Cooling air for a drone's electronics enters through a grille on the left side of the nose, which must pass at least 160 mm² and stop anything thicker than 3 mm. Its seat is 1 mm deep, and the seat's edge runs 0.2 mm outside these corners, given in mm forward of and above the lower rear corner: (0, 0), (58, 0), (58, 3.5), (46.5, 7), (41.5, 12.5), (22.5, 18), (-5.5, 10). Behind it the body is open from 2 to 45 mm forward and from 2 mm up to about 2 mm inside the top edge; the seat is flat and vertical, except that its front tip, from 54 mm forward along the lower edge, turns inward by 35 degrees about a fold line that leans 30 degrees rearward as it rises. There is no load beyond handling, the part is outdoors, and 50 are needed a year.

Area and slot width pull against each other here. Nine upright slots, 2.4 mm wide at 5 mm pitch, stop a 3 mm twig and leave bars of 2.6 mm. Their heights follow the sloping top edge, from 4.5 to 12 mm and 78 mm in all, so the open area is 2.4 x 78 = 187 mm². All nine fall within the opening behind.

The grille is 1.8 mm thick: 1 mm fills the seat and 0.8 mm stands proud. Its front tip follows the 35 degree bend, so it lies flat on both faces of the seat. With 0.2 mm of room all round it drops in and is glued, which saves screws in such a thin part.

It is a PETG filament print, standing on its long lower edge. The slots then run upward and need no support inside. A brim steadies the narrow foot, and 0.1 mm layers keep the sloping edge clean.

The model, in FreeCAD:

```python
"""Left vent, drawn in its place on the drone: +x is the drone's right, +y forward, +z up.
The brief's lower rear corner is at y = 66.5, z = 76; the body's side is at x = -43 and the seat's floor at x = -42."""

import FreeCAD as App
import Part
from FreeCAD import Vector

BROW_FACETS = [
    [(43, 60, 60), (43, 110, 60), (43, 110, 80)],
    [(39, 114, 98), (43, 115, 85), (12.5, 174.5, 67)],
]
VENT = [(61, 86), (66.5, 76), (124.5, 76), (124.5, 79.5), (113, 83), (108, 88.5), (89, 94)]  # its point is cut square
VENT_SINK, VENT_PROUD = 1, 0.8
VENT_SLOT_Y, VENT_PITCH, VENT_SLOT_W = 69.5, 5, 2.4
VENT_SLOT_TOPS = (84.5, 86, 87.5, 89, 90.5, 89.5, 88, 86.5, 83)


def brow(depth):
    """All that lies deeper than depth under the faces that carry the right vent."""
    block = Part.makeBox(60, 90, 50, Vector(0, 50, 60))
    for corners in BROW_FACETS:
        a, b, c = (Vector(*p) for p in corners)
        normal = (b - a).cross(c - a).normalize()
        outside = Part.makeBox(400, 400, 200, Vector(-200, -200, 0))
        outside.Placement = App.Placement(a - normal * depth, App.Rotation(Vector(0, 0, 1), normal))
        block = block.cut(outside)
    return block


def make_right_vent():
    points = [Vector(30, y, z) for y, z in VENT]
    vent = Part.Face(Part.makePolygon(points + points[:1])).extrude(Vector(20, 0, 0))
    slots = []
    for k, top in enumerate(VENT_SLOT_TOPS):
        y = VENT_SLOT_Y + k * VENT_PITCH - VENT_SLOT_W / 2
        slots.append(Part.makeBox(22, VENT_SLOT_W, top - 78.5, Vector(29, y, 78.5)))
    vent = vent.cut(slots)
    return vent.common(brow(-VENT_PROUD)).cut(brow(VENT_SINK))


result = make_right_vent().mirror(Vector(0, 0, 0), Vector(1, 0, 0))
Part.show(result)
```
